- Turns the rotation of a syringe pump's lead screw into carriage travel: 30 mm strokes at up to 450 rev/min.
- Datum: screw axis, and the carriage's top face as z 0, in mm.
- Screw: stainless steel, trapezoidal, single start, lead 2, outside 8, root 5.5.
- Carriage: hole 11.2 below z 0; two M3 threads 8.5 in front of and behind the axis, for screws with 5.5 heads. A wall stands 12.5 in front of the axis.
- A coil spring, 9 inside and 11 outside, stands on the nut at z 3.5 and presses it down with 30 N. It also pushes up a second nut, which takes out thread play of up to 0.1.
- At the top, a sensor stands 8.5 right of the axis, from z −3.5 to 1.5.
- At the lowest position, a 7.4 collar on the screw reaches z −10.
- Load: 165 N in lifting; 580 N at a full-torque stall.
- Quantity: 1,500 a year.

The nut slides on a stainless screw under load, so I turn it from phosphor bronze, which does not gall on steel as a stainless nut would.

It is 12 mm long. The countersinks at both ends leave about 4.7 full turns, each bearing on π/4 × (8² − 6²) = 22 mm². Thrust and spring together make 195 N, or 1.9 MPa; a stall makes about 6 MPa. The body ends 8.5 mm below the flange, 1.5 mm clear of the collar.

The flange is 23 mm long, so both screw heads rest fully on it. A round flange of that size would hit the sensor, so two flats narrow it to 14 mm. The thread's mouth is 8.6 mm wide and leaves the spring a whole ring to stand on.

The 11 mm body has 0.1 mm of room all round in the carriage, and so have the M3 screws in their 3.2 mm holes. The nut can settle on the screw's axis before it is tightened.

CAD program (CadQuery, mm):

```python
"""Lead nut."""

import math
import cadquery as cq

CLEAR = {2: 2.2, 2.5: 2.7, 3: 3.2}
STROKE = 30
OVER_BOTTOM = 0.5
LEAD = 2
NUT_BORE = 6
NUT_ROOT = 8.5
FLANK = 15
ROOT_W = 0.65
BASE_H = 14
THREAD_Z = (19, 75)
CARRIAGE_Z = BASE_H + STROKE + OVER_BOTTOM
TAB_H = 12
NUT_D, NUT_L, NUT_FLANGE, NUT_FLANGE_T, NUT_FLATS, NUT_SCREW_R = 11, 12, 23, 3.5, 14, 8.5
NUT_Z, NUT_MOUTH = CARRIAGE_Z + TAB_H, NUT_ROOT + 0.1
FLANK_PLAY = 0.045  # each way
NUT_GROOVE_Z = (THREAD_Z[0] - NUT_Z - FLANK_PLAY) % LEAD - NUT_L + LEAD  # faces a crest of the screw


def trapezoid_groove(body, root, crest, start, turns):
    """Cuts the thread into the body; on +x its middle lies at z = start, and every lead above."""
    mouth = crest + math.copysign(0.2, crest - root)
    wide = ROOT_W / 2 + abs(mouth - root) / 2 * math.tan(math.radians(FLANK))
    turn = (
        cq.Workplane("XZ")
        .polyline([(root / 2, -ROOT_W / 2), (mouth / 2, -wide), (mouth / 2, wide), (root / 2, ROOT_W / 2)])
        .close()
        .sweep(cq.Workplane(obj=cq.Wire.makeHelix(LEAD, LEAD, root / 2)), isFrenet=True)
    )
    for k in range(turns):
        body = body.cut(turn.translate((0, 0, start + k * LEAD)))
    return body


def nut_bore(body):
    """The core hole of the nut, countersunk at both ends of its thread."""
    for end in ("<Z", ">Z"):
        body = body.faces(end).workplane().cskHole(NUT_BORE, NUT_MOUTH, 90)
    return body


nut = (
    cq.Workplane("XY")
    .circle(NUT_FLANGE / 2)
    .extrude(NUT_FLANGE_T)
    .intersect(cq.Workplane("XY").box(NUT_FLATS, NUT_FLANGE, NUT_FLANGE_T, centered=(True, True, False)))
    .faces("<Z")
    .workplane()
    .circle(NUT_D / 2)
    .extrude(NUT_L - NUT_FLANGE_T)
)
nut = nut_bore(nut)
nut = nut.faces(">Z").workplane().rarray(1, 2 * NUT_SCREW_R, 1, 2).hole(CLEAR[3])
nut = trapezoid_groove(nut, NUT_ROOT, NUT_BORE, NUT_GROOVE_Z, NUT_L // LEAD + 2)

result = nut
```
